After each wash, an inkjet head's nozzle face has to be wiped dry without harming it. The face is 22 mm long and 8 mm wide. The wiping part stands in a rinse trough on a table that moves across the face's short side.

It is pushed by hand into a slot in an acetal ledge, 26 mm long over its round ends, 2.7 mm wide and 8 mm deep, and must stay there without glue. The table can lift the ledge to any height up to 10 mm below the nozzle face. When it stops at 20.5 mm below for another task, the part must not reach the face.

It sees water and aqueous buffer and is replaced as it wears. Plan on 20 a year plus spares.

The nozzles call for something soft, so the wiper is a silicone strip of 30 Shore A. It is laser-cut from 3 mm sheet, which needs no mould for so few pieces.

Three millimetres in a 2.7 mm slot grips by squeeze alone, and a worn strip pulls out by hand. The strip is 26 mm long, which fills the slot and overlaps the 22 mm face by 2 mm at each end.

It is 25 mm high. With 8 mm in the slot, 17 mm would stand free, but rubber that is squeezed at its sides and ends can only rise, here by about 1 mm, so the edge stands 18 mm over the ledge. That is 2.5 mm short of the face when the ledge waits at 20.5 mm, and it touches once the ledge comes closer than 18 mm.

With 1 mm of overlap the free part bends aside by about 5 mm and presses with roughly 0.2 N, taking 1 MPa for the rubber's stiffness.

The model, in FreeCAD:

```python
"""Wiper."""

import FreeCAD as App
import Part
from FreeCAD import Vector

WIPER = (26, 3, 25)


def rubber_strip(length, t, height):
    strip = Part.makeBox(length, t, height, Vector(-length / 2, -t / 2, 0))
    corners = [e for e in strip.Edges if e.BoundBox.YLength > t / 2]
    return strip.makeFillet(1, corners)


result = rubber_strip(*WIPER)
Part.show(result)
```
